Air hoses run through a robot's hollow tool flange: two of 10 mm and one of 8 mm, in soft polyurethane. The flange turns up to 180° each way against them while the wrist bends, so they rub over its rear edge. Please protect them there.

Measured from the flange's rear face, forward positive: the steel flange has a 58 mm bore with a 0.5 mm chamfer, and is 68 mm across at that end. Behind it, the surrounding casting does not turn. It leaves a room 76 mm in diameter back to a step at −9, where the opening narrows to 63. Keep the passage at least 54 mm wide. Screws can't be reached in there. The part goes on before the flange is fitted into the casting. Temperatures in the hall vary by some 20 °C. Make it for 400 robots a year.

The hoses need a smooth, rounded edge that slides, so I use acetal, turned from tube.

The liner is a short tube with a rim. Its bore is 55 mm, and the mouth is rounded with a 4 mm radius where the hoses bend over it. The rim is 72 across and 7 long, which leaves 2 mm to the casting all round and 2 mm to the step.

The stub is 58.09 in the 58 bore and 14 long. The press strains it by 0.09/58 = 0.16 %, about 4 MPa, so it won't crack. Acetal shrinks more than steel, though, and about 16 °C of cooling uses up that grip. The rim covers this case. It is wider than the casting's 63 opening, so a loose liner can creep back only 2 mm and stays in the flange.

CAD program (FreeCAD, mm):

```python
"""Flange liner. It turns about z, which points forward; the flange's rear face is at z = 148."""

import FreeCAD as App
import Part
from FreeCAD import Vector

FIRM = 0.09  # interference of plastic rings and caps, on diameter
PASSAGE = 58


def rod(d, start, end):
    """A cylinder about z."""
    return Part.makeCylinder(d / 2, end - start, Vector(0, 0, start))


def rim(shape, d, z):
    """The round edges of a diameter at a height."""
    return [e for e in shape.Edges if isinstance(e.Curve, Part.Circle)
            and abs(e.Curve.Radius - d / 2) < 1e-4 and abs(e.Curve.Center.z - z) < 1e-4]


flange = rod(72, 141, 148)
spigot = rod(PASSAGE + FIRM, 148, 161)
lead = Part.makeCone((PASSAGE + FIRM) / 2, 57 / 2, 1, Vector(0, 0, 161))

piece = flange.multiFuse([spigot, lead]).removeSplitter()
piece = piece.cut(rod(55, 141, 162)).removeSplitter()
piece = piece.makeFillet(4, rim(piece, 55, 141))
piece = piece.makeFillet(2, rim(piece, 72, 141))

result = piece
Part.show(result)
```
